A fan module is held in its bay by this part, and one finger must free it with less than 20 N. Measure forward from the bay's stop face and up from the module floor's outer face.

The bay's sill is 2 mm thick, directly ahead of the stop and level with the floor; the pocket ahead of it is 3 mm deep. The module's floor is 0.8 mm thick, with 3.6 mm holes on the centreline at 29.5 and 39 mm. From 13.2 mm to the stop it has an opening 24.4 mm wide. The fan's underside is 2.8 mm up, but clear above that opening. Behind the stop is a 1.2 mm rear plate with a notch, 24.4 mm wide and 4.9 mm high, which may limit the travel. A handle's underside is 18.3 mm up.

Insertion must engage it unaided. Someone will pull 150 N without releasing it. Make 60,000 a year.

Engaging by itself and releasing under a finger suggests a leaf spring, and the low space above the floor suits one. It is 420 stainless strip, 0.5 mm thick, stamped soft and then hardened. It lies on the floor on two rivets, 17 mm wide where it bends.

Two folded barbs reach 2 mm below the floor. Their ramps rise over the sill, and their square ends drop in 2.5 mm ahead of the stop, which leaves 0.5 mm of play. A pull pushes the barbs from below the leaf and so presses the leaf onto the floor.

The tab steps up 2 mm to let a fingertip under it and reaches 20 mm behind the stop. Lifting it to the notch's edge takes 8 to 11 N and brings the barbs 0.8 mm inside the floor's face. The stress is then about 600 MPa, which is why the strip is hardened.

CAD program (FreeCAD, mm):

```python
"""Latch. Spring leaf with two ramped barbs and a finger tab.

y runs to the rear, with the bay's stop face at y = 80; z runs up, with the floor's outer face at z = -42.8.
"""

import math

import FreeCAD as App
import Part
from FreeCAD import Vector

SHEET = 0.8
FLOOR = 42.8
LEAF, LEAF_BEND = 0.5, 0.8
LEAF_KNEE, LEAF_TIP, LEAF_STEP, LEAF_R = 87, 100, 2, 1
LEAF_HALF, BARB_HALF = 10, 10.5
BARB_Y, BARB_DEEP = (67.5, 77.5), (0.6, 2.8)  # the ramp, under the leaf
BARB_RELIEF, STEM_HALF = 1.5, 8.5
LEAF_Z = -FLOOR + SHEET
RIVET_Y = (41, 50.5)
RIVET_HOLE = 3.6
LEAF_START = 36


def prism(points, direction):
    """Extrude the closed polygon through the points."""
    return Part.Face(Part.makePolygon(points + points[:1])).extrude(direction)


def round_edge(body, point, radius):
    """Fillet the edge whose middle is at the point."""
    edge = min(body.Edges, key=lambda e: e.CenterOfMass.distanceToPoint(point))
    return body.makeFillet(radius, [edge])


def leaf_line():
    """The latch's underside, as (y, z); the finger tab steps up at 45 degrees."""
    return [(LEAF_START, LEAF_Z), (LEAF_KNEE, LEAF_Z), (LEAF_KNEE + LEAF_STEP, LEAF_Z + LEAF_STEP), (LEAF_TIP, LEAF_Z + LEAF_STEP)]


top = LEAF_Z + LEAF
bend_outside = LEAF_BEND + LEAF

# One barb: a bent sheet, cut to the ramp
barb_length = BARB_Y[1] - BARB_Y[0]
barb_middle = sum(BARB_Y) / 2
barb_bottom = LEAF_Z - BARB_DEEP[1]
barb_profile = [
    (0, top),
    (BARB_HALF, top),
    (BARB_HALF, barb_bottom),
    (BARB_HALF - LEAF, barb_bottom),
    (BARB_HALF - LEAF, LEAF_Z),
    (0, LEAF_Z),
]
barb = prism([Vector(x, BARB_Y[0], z) for x, z in barb_profile], Vector(0, barb_length, 0))
barb = round_edge(barb, Vector(BARB_HALF, barb_middle, top), bend_outside)
barb = round_edge(barb, Vector(BARB_HALF - LEAF, barb_middle, LEAF_Z), LEAF_BEND)
ramp_profile = [(y, LEAF_Z - deep) for y, deep in zip(BARB_Y, BARB_DEEP)] + [(BARB_Y[1], top), (BARB_Y[0], top)]
ramp = prism([Vector(0, y, z) for y, z in ramp_profile], Vector(BARB_HALF, 0, 0))
barb = barb.common(ramp)

# The leaf, with its upper corners set back to keep the sheet's thickness on the slope
start, knee, step, tip = leaf_line()
setback = LEAF * math.tan(math.radians(22.5))
upper_knee = (knee[0] - setback, knee[1] + LEAF)
upper_step = (step[0] - setback, step[1] + LEAF)
leaf_profile = [start, knee, step, tip, (tip[0], tip[1] + LEAF), upper_step, upper_knee, (start[0], top)]
latch = prism([Vector(-LEAF_HALF, y, z) for y, z in leaf_profile], Vector(2 * LEAF_HALF, 0, 0))
for corner, radius in (
    (knee, bend_outside),
    (upper_knee, LEAF_BEND),
    (step, bend_outside),
    (upper_step, bend_outside + LEAF),
):
    latch = round_edge(latch, Vector(0, *corner), radius)
for x in (-LEAF_HALF, LEAF_HALF):
    latch = round_edge(latch, Vector(x, tip[0], tip[1] + LEAF / 2), LEAF_R)

# Narrow the stem on both sides
stem_end = BARB_Y[1] + BARB_RELIEF
for x in (-LEAF_HALF, STEM_HALF):
    side = Part.makeBox(LEAF_HALF - STEM_HALF, stem_end - LEAF_START, LEAF, Vector(x, LEAF_START, LEAF_Z))
    latch = latch.cut(side)
latch = latch.fuse(barb).fuse(barb.mirror(Vector(0, 0, 0), Vector(1, 0, 0)))

for y in RIVET_Y:
    latch = latch.cut(Part.makeCylinder(RIVET_HOLE / 2, LEAF, Vector(0, y, LEAF_Z)))

result = latch.removeSplitter()
Part.show(result)
```
